Design the body of the box that holds a freezer's mains parts, 3,000 a year. In mm: x from the freezer's middle, plus to the right seen from behind; y from its rear face; z from the ground.

- It stands on the deck at z = 111, with M6 threads at x/y 400/50, 400/290, 440/290.
- The rear panel's inner face is at y = 1.2. Snap-in fittings behind its windows have 2.2 rims and snaps 1.3 behind them. Cut-outs, centred at x/z: inlet 32.5 × 24.5, 505/136; breaker 30.2 × 22.2, 505/176; data 52 × 9, 440/326; alarm 16 × 16, 518/363.
- Air enters by a window, x 409–505, z 217–310.
- Separate plates close both sides, within x 377 to 551, with tapping screws 4.2 at x = 391 and 537, z = 150 and 310, in the front.
- A shelf with the control board closes it at z = 349.
- Inside: a power supply 99 × 82 × 30, M3 threads 74 × 62 apart, and three M4 earth studs.

Wiring is easiest in a box that is open at the sides, so the body is one strip, 168 mm wide, folded into a U: rear wall, floor and front wall. Two bends make it.

The rear wall stands at y = 4. That leaves 2.8 mm to the panel, and the fittings' 2.2 mm rims fit in between. It rises 300 mm, past the shelf, because the alarm connector's opening lies above it, at the control board's edge. The front wall stops level with the shelf at 238 mm. It carries the power supply, the earth studs and the side plates' screws.

The sheet is 1.2 mm thick, which the snaps grip with 0.1 mm of play. Galvanised DX51D needs no paint, so the earth studs touch bare metal.

Air passes through 81 square holes of 7 mm, 40 cm² in all, and no finger gets through them to the mains. They and the cut-outs are punched on a turret press. The three 7 mm floor holes lie within 60 mm of one open side, where a spanner reaches the screws.

The part in build123d (millimetres):

```python
"""Electrical box. Its origin is the middle of the floor's underside, at the freezer's x 464, y 164, z 111; here x is the freezer's y, and y is its -x."""

from build123d import *

X, Y, Z = Vector(1, 0, 0), Vector(0, 1, 0), Vector(0, 0, 1)
SIDES = (1, -1)


def seat(point, out, along=None):
    """A place on a face, with z pointing out of it."""
    return Plane(origin=point, x_dir=along, z_dir=out).location


def upright(y, x=0, z=0):
    """A place whose x and y are the product's x and z."""
    return seat((x, y, z), -Y, X)


def grid(xs, ys):
    return [(x, y) for x in xs for y in ys]


CASTOR_H = 100
DOUBLER_T = 8
BASE_T = 3
FLOOR = CASTOR_H + DOUBLER_T + BASE_T
REAR_WINDOWS = [(409, 505, 217, 310, 12), (443, 537, 110, 200, 12), (455, 547, 354, 376, 2), (411, 470, 320, 333, 2)]
BOX_X, BOX_Y, BOX_W, BOX_L, BOX_H, BOX_T = 464, 4, 168, 320, 300, 1.2
BOX_HOLES = grid((400, 440), [290]) + [(400, 50)]
BOX_SHELF_Z = 349
BOX_LAP = 22
INLET, BREAKER, DATA, ALARM, SUPPLY = (505, 136), (505, 176), (440, 326), (518, 363), (450, 250)
EARTHS = grid((520, 495, 470), [145])  # a stud each for the inlet, the supply and the transformer
SUPPLY_HOLES = grid((-37, 37), (-31, 31))


def on_floor(place, holes=((0, 0),), up=0):
    return [Pos(place[0] + x, place[1] + y, FLOOR + up) for x, y in holes]


BOX_AT = seat((BOX_X, BOX_Y + BOX_L / 2, FLOOR), Z, Y)
SUPPLY_AT, EARTH_AT = upright(BOX_Y + BOX_L - BOX_T, *SUPPLY), [upright(BOX_Y + BOX_L, *p) for p in EARTHS]
INLET_AT, BREAKER_SWITCH_AT, DATA_AT = (upright(BOX_Y, *p) for p in (INLET, BREAKER, DATA))
BOX_SCREWS = [p for x in (BOX_X + s * (BOX_W - BOX_LAP) / 2 for s in SIDES)
              for p in (*[seat((x, BOX_Y + BOX_L + BOX_T, z), Y) for z in (150, 310)], Pos(x, 145, BOX_SHELF_Z + BOX_T))]
SUPPLY_SCREWS = [SUPPLY_AT * seat((x, y, -BOX_T), -Z) for x, y in SUPPLY_HOLES]
PILOT_42 = 3.2


def drill(places, d, on=Location(), deep=12):
    """Holes at places of the product, in a piece that stands at on."""
    with Locations(*[on.inverse() * p for p in places]):
        Cylinder(d / 2, 2 * deep, mode=Mode.SUBTRACT)


def folded(points, t, long, r=None):
    """Sheet bent along y; points (x, z) lie on its middle plane, and the inside radius is one thickness unless given."""
    with BuildPart() as sheet:
        with BuildSketch(Plane.XZ):
            with BuildLine():
                FilletPolyline(*points, radius=(r or t) + t / 2)
            trace(line_width=t)
        extrude(amount=long / 2, both=True)
    return sheet.part


def box_vent_holes():
    x0, x1, z0, z1, _ = REAR_WINDOWS[0]
    return [upright(BOX_Y, (x0 + x1) / 2 + 10 * i, (z0 + z1) / 2 + 10 * k) for i, k in grid(range(-4, 5), range(-4, 5))]


on, x = BOX_AT.inverse(), (BOX_L - BOX_T) / 2
cut_outs = [(box_vent_holes(), 7, 7), ([INLET_AT], 32.5, 24.5), ([BREAKER_SWITCH_AT], 30.2, 22.2), ([DATA_AT], 52, 9), ([upright(BOX_Y, *ALARM)], 16, 16)]
with BuildPart() as box:
    add(folded([(-x, BOX_H), (-x, BOX_T / 2), (x, BOX_T / 2), (x, BOX_SHELF_Z - FLOOR)], BOX_T, BOX_W))
    for places, w, h in cut_outs:
        with Locations(*[on * p for p in places]):
            Box(w, h, 4 * BOX_T, mode=Mode.SUBTRACT)
    drill(on_floor((0, 0), BOX_HOLES), 7, BOX_AT)
    drill(SUPPLY_SCREWS, 3.4, BOX_AT)
    drill(EARTH_AT, 4, BOX_AT)
    drill(BOX_SCREWS[:2] + BOX_SCREWS[3:5], PILOT_42, BOX_AT)

result = box.part
```
